Design the front of a slide-in fan tray. It carries the pull handle and stops the tray against the chassis. Datum: its inner face is y0, y outward; x from the tray's middle, z from the floor's underside, in mm.

- Chassis: opening 181 wide; stop frame from z46 upward.
- Handle: M4 screws at (±59,18), 250 N pull in all.
- Pan floor: top z1; countersunk M3 screws rise 4 mm out of it at x±40,y-10.
- Pan sides: inner faces x±87.7, tops z42; the same screws at y-10,z36.
- Lid edge: lies on y0 above z31, within x±82, with M3 nuts at (±35,36).
- Lamps: 3 mm lenses at x-81/-75/-69,z12.6.
- Latch tab: x75.7–76.7, z13–23, swings 6.2 inward. Its hook, reaching x70.7, must pass during fitting.
- Nearest fan: y-17.

Yearly need: 3,000, for indoor use.

A 250 N pull enters through two M4 screws, so the plate is 2 mm DC01 steel, turret-punched, folded on the brake and zinc plated.

The top edge stands at z 49 and overlaps the stop frame by 3 mm. A foot and two cheeks fold back 16 mm, which leaves 1 mm to the fan. Their screws come from outside and must be flush there, so the threads are in the flanges: collars 1.2 mm high give 3.2 mm of thread, about six turns of M3.

The cheeks stand 0.2 mm inside the pan's walls, so the plate drops in without force. Two 3.6 mm holes pass the screws into the lid's edge.

The latch slot runs from x 69.0 to 77.7. That lets the hook through during fitting, and still leaves 0.5 mm when the tab is squeezed fully in. Lamp holes are 4 mm, for 3 mm lenses.

CAD program (OpenSCAD, mm):

```openscad
// Faceplate. Its inner face lies on y = 0.

$fn = 96;
eps = 0.01;

WIDTH = 180;
HEIGHT = 44;
LENGTH = 320;
T = 1;  // sheet and inside bend radius of pan and lid
R = 1;
BEND = T + R;
LID_X = WIDTH / 2;
PAN_X = LID_X - T - 0.3;
WALL_X = PAN_X - T;  // inner face of the side walls
WALL_Z = HEIGHT - BEND;
M3 = 3;
M3_HOLE = 3.6;
COLLAR_H = 1.2;
FACE_SCREW_Y = LENGTH - 10;
SIDE_SCREW_Z = 36;
BROW_SCREW_XS = [-35, 35];
FACE_T = 2;
FACE_TOP = HEIGHT + 5;  // its top edge stops the tray at the chassis
FACE_R = 3;
FACE_FLANGE = 16;  // its foot and two cheeks
FOOT_X = 86;
CHEEK_X = WALL_X - 0.2;
CHEEK_Z = 30;
FOOT_SCREWS = [for (x = [-40, 40]) [x, FACE_SCREW_Y]];
HANDLE_W = 8;
HANDLE_SPAN = 118;
HANDLE_Z = 18;
M4_HOLE = 4.5;
LEAF_T = 1;
LEAF_L = 133;
LEAF_Y = LENGTH - 111;
LEAF_KNEE = 30;
JOGGLE = 5.5;
THUMB_JOGGLE = 5.5;
THUMB_W = 10;
HOOK = 6;
THUMB_X = WALL_X - JOGGLE - THUMB_JOGGLE;
SLOT_PLAY = 1;
LATCH_SLOPE = (THUMB_X - HOOK - (HANDLE_SPAN + HANDLE_W) / 2) / (LEAF_L - LEAF_KNEE);  // the latch tab swings until its hook meets the handle
LATCH_TRAVEL = round((LENGTH + FACE_T - LEAF_Y - LEAF_KNEE) * LATCH_SLOPE * 10) / 10;
LATCH_SLOT = [
    THUMB_X - LEAF_T - LATCH_TRAVEL - SLOT_PLAY / 2,
    HANDLE_Z - THUMB_W / 2 - SLOT_PLAY,
    THUMB_X + SLOT_PLAY,
    HANDLE_Z + THUMB_W / 2 + SLOT_PLAY
];
BOARD_T = 1.6;
STANDOFF_H = 6;
LANE_X = -70;  // the wiring lane beside the fans
BOARD_TOP = STANDOFF_H + BOARD_T;
LAMP_XS = [-11, -5, 1];
LAMP_AXIS = 5;
LAMP_HOLE = 4;

half = FACE_T / 2;
bend = 2 * FACE_T;
notch_x = CHEEK_X - bend - half;
notch_z = CHEEK_Z - FACE_T;
collar = FACE_T + COLLAR_H;

module face_holes(points, diameter) {
    for (p = points)
        translate([p[0], FACE_T + eps, p[1]])
            rotate([90, 0, 0])
                cylinder(d = diameter, h = FACE_T + 2 * eps);
}

// rectangle from y0 to y1, its two upper corners rounded
module round_top(x, y0, y1, r) {
    hull() {
        translate([-x, y0])
            square([2 * x, y1 - r - y0]);
        for (s = [-1, 1])
            translate([s * (x - r), y1 - r])
                circle(r);
    }
}

module face() {
    translate([0, FACE_T, 0])
        rotate([90, 0, 0])
            linear_extrude(FACE_T)
                difference() {
                    round_top(LID_X, T + bend, FACE_TOP, FACE_R);
                    for (x = [-LID_X - eps, notch_x])
                        translate([x, notch_z])
                            square([LID_X - notch_x + eps, WALL_Z + FACE_T - notch_z]);
                }
}

// foot, bent back from the lower edge
module foot() {
    rotate([90, 0, 90])
        translate([0, 0, -FOOT_X])
            linear_extrude(2 * FOOT_X)
                difference() {
                    hull() {
                        translate([-FACE_T, T + bend])
                            circle(2 * FACE_T);
                        polygon([
                            [FACE_T, notch_z],
                            [-FACE_FLANGE, notch_z],
                            [-FACE_FLANGE, T]
                        ]);
                    }
                    hull() {
                        translate([-FACE_T, T + bend])
                            circle(FACE_T);
                        polygon([
                            [0, notch_z + eps],
                            [-FACE_FLANGE - eps, notch_z + eps],
                            [-FACE_FLANGE - eps, T + FACE_T]
                        ]);
                    }
                }
}

// cheeks, bent back at both ends
module cheeks() {
    inner_x = CHEEK_X - FACE_T;
    translate([0, 0, CHEEK_Z])
        linear_extrude(WALL_Z - CHEEK_Z)
            difference() {
                round_top(CHEEK_X, -FACE_FLANGE, FACE_T, 2 * FACE_T);
                round_top(inner_x, -FACE_FLANGE - eps, 0, FACE_T);
            }
}

// places its children on the outer side of foot and cheeks, pointing inwards
module at_screws() {
    for (p = FOOT_SCREWS)
        translate([p[0], p[1] - LENGTH, T])
            children();
    for (s = [-1, 1])
        translate([s * CHEEK_X, FACE_SCREW_Y - LENGTH, SIDE_SCREW_Z])
            rotate([0, -s * 90, 0])
                children();
}

difference() {
    union() {
        face();
        foot();
        cheeks();

        // threaded collars
        at_screws()
            cylinder(d = M3 + FACE_T, h = collar);
    }
    at_screws()
        translate([0, 0, -eps])
            cylinder(d = M3, h = collar + 2 * eps);

    // handle, lamps, brow screws and latch
    face_holes([for (s = [-1, 1]) [s * HANDLE_SPAN / 2, HANDLE_Z]], M4_HOLE);
    face_holes([for (x = LAMP_XS) [LANE_X + x, BOARD_TOP + LAMP_AXIS]], LAMP_HOLE);
    face_holes([for (x = BROW_SCREW_XS) [x, SIDE_SCREW_Z]], M3_HOLE);
    translate([LATCH_SLOT[0], -eps, LATCH_SLOT[1]])
        cube([
            LATCH_SLOT[2] - LATCH_SLOT[0],
            FACE_T + 2 * eps,
            LATCH_SLOT[3] - LATCH_SLOT[1]
        ]);
}
```
